Please design the piston for a double-acting cylinder with a 26 mm bore in aluminium, run at 3 to 6 bar. It moves 26.3 mm in about 0.2 s.

Datum is the flat floor of the bore, where the piston comes to rest. The bore is widened to 29.8 for the first 2.5 mm from the floor, and rear air enters there. The seal must never run into that groove, and air must get behind the piston at once. Piston and a 1.5 mm rubber cushion ahead of it have 10 mm of length between them.

The rod is 6.3 across, with an M3 thread 7.5 deep in its end. It pulls and pushes with up to 320 N. Available O-rings: 22.5 x 2 and 6 x 1.5. The joint to the rod must be airtight and come apart for seal changes. Quantity: 1,200 a year.

With the cushion taken off, 8.5 mm is left. I use 7.5 for the head and 1 for a 14 mm boss at the rear. The boss meets the floor, and the gap round it lets air act on at least 70 per cent of the face from the start.

The head is 25.9 across, 0.1 under the bore. The ring groove lies midway in it, with 2.5 of metal on each side. At rest its rear edge is 3.5 from the floor, 1 mm clear of the widened part. A groove floor of 22.6 squeezes the 2 mm cord by 15 per cent.

The rod enters a 6.35 pilot 5 deep, which centres the piston, and a small O-ring inside the pilot seals the joint. A countersunk M3 screw from behind sits 0.2 below the boss and comes out for service.

It is turned from 6061-T6. It can rub on the bore, so wear needs a test.

CAD program (build123d, mm):

```python
"""Piston. Its front face is at x = 0 and the rod leaves toward +x; at rest the floor of the bore is at x = -8.5."""

from build123d import *

EDGE = 0.4  # broken edges
LEAD_IN = 0.3
M3 = (3, 0.5, 2.5, 3.4)
BORE = 26
SEAT_D = 27.2
ROD_BORE = 6.35
PISTON_D, PISTON_T, PISTON_BOSS_D, PISTON_L = BORE - 0.1, 7.5, 14, 8.5
PISTON_PILOT, PISTON_GROOVE_AT, PILOT_GROOVE_AT = 5, 2.5, 1.2
SUNK_HEAD_D = 6.72
SUNK_BY = 0.2
GROOVE_D = 22.6
GROOVE_W = 2.5
ROD_GROOVE_D = 8.8
ROD_GROOVE_W = 2


def facing(origin, way):
    """A plane on a face, its z pointing out of the metal."""
    return Plane(origin, z_dir=way)


def turned(points, axis=Axis.X):
    """A solid of revolution through (place along the axis, diameter)."""
    with BuildPart() as part:
        with BuildSketch(Plane.XZ):
            with BuildLine():
                Polyline(*[(a, d / 2) if axis == Axis.X else (d / 2, a) for a, d in points], close=True)
            make_face()
        revolve(axis=axis)
    return part.part


def through_hole(d, length, top=LEAD_IN, bottom=LEAD_IN):
    """A hole from z = 0 down, chamfered at one mouth, both or neither."""
    upper = [(0, d + 2 * top), (-top, d)] if top else [(0, d)]
    lower = [(bottom - length, d), (-length, d + 2 * bottom)] if bottom else [(-length, d)]
    return turned([(0, 0), *upper, *lower, (-length, 0)], Axis.Z)


def ring_groove(x):
    """The outside groove of a 22.5 x 2 O-ring, behind x."""
    return turned([(x, GROOVE_D), (x, SEAT_D), (x - GROOVE_W, SEAT_D), (x - GROOVE_W, GROOVE_D)])


def rod_groove(x):
    """The inside groove of a 6 x 1.5 O-ring on the rod, behind x."""
    return turned([(x, 0), (x, ROD_GROOVE_D), (x - ROD_GROOVE_W, ROD_GROOVE_D), (x - ROD_GROOVE_W, 0)])


def piston_outside():
    """From the front face to the boss that lets air behind the piston, as (x, diameter)."""
    return [(0, PISTON_D - 2 * EDGE), (-EDGE, PISTON_D), (EDGE - PISTON_T, PISTON_D), (-PISTON_T, PISTON_D - 2 * EDGE), (-PISTON_T, PISTON_BOSS_D), (-PISTON_L, PISTON_BOSS_D)]


with BuildPart() as piston:
    add(turned([(0, 0), *piston_outside(), (-PISTON_L, 0)]))
    add(ring_groove(-PISTON_GROOVE_AT), mode=Mode.SUBTRACT)
    with Locations(facing((0, 0, 0), (1, 0, 0))):
        add(through_hole(ROD_BORE, PISTON_PILOT, bottom=0), mode=Mode.SUBTRACT)
    add(rod_groove(-PILOT_GROOVE_AT), mode=Mode.SUBTRACT)
    with Locations(facing((-PISTON_L, 0, 0), (-1, 0, 0))):
        add(through_hole(M3[3], PISTON_L, (SUNK_HEAD_D - M3[3]) / 2 + SUNK_BY, 0), mode=Mode.SUBTRACT)

result = piston.part
```
